- Links the piston of a spring balancer to an eye on a robot's arm. It only pulls, with 19 to 44 kN, at every stroke.
- Datum: the rod's face in the piston. The eye's shank meets the rod 570 mm away.
- Piston: centres the rod in a 50.9 mm socket, 26 mm deep, and is held by an M20 screw that enters 32 mm.
- Eye: joined by an M24 stud that enters 50 mm and must be tightened hard.
- Two greased bronze bushes, 50.95 mm in bore, and a 50.8 mm wiper run on the rod between 93 and 561 mm from the datum. At assembly the rod, with its eye on, is pushed through the wiper and both bushes, piston end first.
- Stroke about 160 mm, in wood dust.
- 400 a year.

Bushes and wiper want a hard, smooth, true surface, while both ends need threads. Ground shafting with a hardened skin and a soft core offers both, so I saw it to length and tap the core. At 50.8 mm it is a stock size. Hard chrome, 20 µm thick, keeps rust and dust from scoring the running surface.

The threads decide the strength. At 44 kN the M20 screw sees 44,000 / 245 = 180 MPa and the M24 stud 125 MPa; the rod round the stud's hole sees only 28 MPa, and 44,000 / 1,401 = 31 MPa at its flats. The load pulses, so both joints must be preloaded, and the rod has to be held while the stud is drawn up.

For that, two flats 41 mm apart take a spanner. They lie 36 to 56 mm from the piston's end. The nearest bush comes no closer than 93 mm, so in work the flats never reach the bushes or the wiper.

At assembly they do pass them, behind the rod's end. A sharp end can cut the wiper's lip and score the bronze, and so can flats milled straight into the running surface: even 46 mm apart, they would end in steps 2.4 mm high. So the piston end has a cone, 5 mm long and down to 47 mm in diameter, and the flats lie in a neck of 47 mm with the same cone at each end. This keeps their edges 1.9 mm or more below the running surface. The neck is 32 mm long and each bush 40 mm, so the bush still carries the rod while the neck passes. Cones and neck are turned through the hard skin and polished, and the cones' outer edges are rounded by 1 mm. The end's cone leaves 21 mm of the socket to centre the rod.

The part in CadQuery (millimetres):

```python
"""Pull rod."""

import cadquery as cq

PITCH = {3: 0.5, 4: 0.7, 5: 0.8, 6: 1, 8: 1.25, 10: 1.5, 12: 1.75, 16: 2, 20: 2.5, 24: 3}
TAP_DRILL = {3: 2.5, 4: 3.3, 5: 4.2, 6: 5, 8: 6.8, 10: 8.5, 12: 10.2, 16: 14, 20: 17.5, 24: 21}
PULL_ROD_D = 50.8
PULL_ROD = 570
EYE_STUD = (24, 30, 50)
NOSE_D, LEAD = 47, 5  # cones that lead wiper and bushes up to the full diameter
NECK = (30, 62)  # keeps the flats' edges off wiper and bushes; shorter than a bush, which so still carries the rod
FLATS = 41  # across the spanner flats


def tapped(size, thread):
    """A tapped hole with its drill point, from the origin up along z."""
    radius = TAP_DRILL[size] / 2
    depth = thread + 3 * PITCH[size]
    return (
        cq.Workplane("XZ")
        .polyline([(0, 0), (size / 2, 0), (size / 2, thread), (radius, thread),
                   (radius, depth), (0, depth + 0.6 * radius)])
        .close()
        .revolve(360, (0, 0, 0), (0, 1, 0))
    )


nose, full = NOSE_D / 2, PULL_ROD_D / 2
rod = (
    cq.Workplane("XZ")
    .polyline([(0, 0), (nose, 0), (full, LEAD), (full, NECK[0]), (nose, NECK[0] + LEAD),
               (nose, NECK[1] - LEAD), (full, NECK[1]), (full, PULL_ROD), (0, PULL_ROD)])
    .close()
    .revolve(360, (0, 0, 0), (0, 1, 0))
)
# round the full diameter's edges, except at the eye end
rod = rod.edges("%CIRCLE and (not >Z)").edges(cq.selectors.RadiusNthSelector(-1)).fillet(1)

for side in (1, -1):
    rod = rod.cut(cq.Workplane("XY").box(60, 4, 20).translate((0, side * (FLATS / 2 + 2), 46)))  # spanner flat

piston_end = tapped(20, 36)
eye_end = tapped(EYE_STUD[0], EYE_STUD[2] + 5).mirror("XY").translate((0, 0, PULL_ROD))

result = rod.cut(piston_end).cut(eye_end)
```
